Hinge pin for the plastic track links of a small robot.

- It passes through nine interleaved knuckles. Five belong to one link, with 1.45 mm holes; four belong to the next, with 1.6 mm holes, and turn on the pin.
- The outermost knuckles, both with 1.45 mm holes, are 3.1 mm wide, and their outer faces are 38.6 mm apart.
- Nothing may stick out past them, where it would catch on carpet.
- The pin must stay put through knocks and constant flexing, yet come out with a hand punch when a link breaks.
- Pull on the track: 39 N at most.
- Dust, and now and then a wet floor.
- Quantity: 308,000 a year.

Keeping the pin in matters more than its strength. Shared over eight shear planes, 39 N is 39 / (8 x 1.54 mm²) = 3 MPa. Plain 1.4 mm wire is ample; stainless 304 doesn't rust in the hinge.

A head or a clip would stick out, so the grip is inside. One end is swelled in a single blow and knurled to a mean 1.48 mm. In its 1.45 mm hole that stretches the plastic by 2%, and the knurl's crests bite in. The swelling is 2.8 mm long, so it stays within the 3.1 mm outer knuckle and never touches one that turns.

The pin is 38.2 mm long, which leaves each end 0.2 mm below the surface. The plain end has a small point to find the holes on the way in. A punch on that end drives the pin back out. Cutting, heading and rolling waste almost no wire, which counts at 308,000 a year.

The model, in build123d:

```python
"""Track pin."""

from build123d import *

PIN_KNUCKLES = [(0, 2.7), (6.8, 12.2), (16.2, 19.3)]
PIN_D, PIN_POINT, PIN_SINK = 1.4, 0.2, 0.2  # both ends lie inside the knuckles
PIN_L = 2 * (PIN_KNUCKLES[-1][1] - PIN_SINK)
PIN_KNURL_D, PIN_KNURL_L = 1.48, 2.8  # mean size: it stretches the acetal by 2%, and its crests, 0.04 higher, bite in; push a pin out from its plain end
PIN_PROFILE = [(0, 0), (PIN_KNURL_D / 2, 0), (PIN_KNURL_D / 2, PIN_POINT - PIN_KNURL_L), (PIN_D / 2, -PIN_KNURL_L),
               (PIN_D / 2, PIN_POINT - PIN_L), (PIN_D / 2 - PIN_POINT, -PIN_L), (0, -PIN_L)]

with BuildPart() as pin:
    with BuildSketch(Plane.XZ):
        Polygon(*PIN_PROFILE, align=None)
    revolve(axis=Axis.Z)

result = pin.part
```
